Each leg of a spraying drone hangs from one M8 bolt that passes through both decks of the frame. Something has to keep the decks apart where that bolt pulls them together.

Requirements:
- The decks are aluminium sheet, 1.9 mm thick, with 50.8 mm between their facing sides.
- Both have a 9 mm hole on the bolt's upright axis.
- The bolt is M8 x 70, with its head on the upper deck and its thread in the leg below. Preload is up to 12 kN.
- A hard landing adds 608 N upward and 71 N m of bending at the leg's head.
- No frame tube stands at this place; only this part joins the decks here.
- Rain and pesticide reach it. 1,200 a year.

Preload sets the section: 12 kN against 608 N from the landing. The post is a round column 50.8 mm long, the full gap between the decks, with an 8.5 mm bore for the M8 bolt.

The outside is 14.29 mm, a 9/16 inch bar left as bought. Between that and the deck's 9 mm hole there are 97 mm² of contact, so 12 kN presses the sheet with 124 MPa, about half its yield. The post thus spreads the load without a washer.

The landing's 71 N m is harder: the post's ends begin to lift at 12 kN x 2.5 mm = 30 N m, so the sheet round them must carry the rest. A drop test has to prove that. The ends must be square and all four posts equally long. I therefore turn, drill and face them from bar on a lathe. They are 6061-T6 like the decks, and anodised against the spray.

The model, in FreeCAD:

```python
"""Leg post."""

import FreeCAD as App
import Part
from FreeCAD import Vector

BOX_H = 50.8
POST_D, POST_BORE = 14.287, 8.5

post = Part.makeCylinder(POST_D / 2, BOX_H)
bore = Part.makeCylinder(POST_BORE / 2, BOX_H)

result = post.cut(bore)
Part.show(result)
```
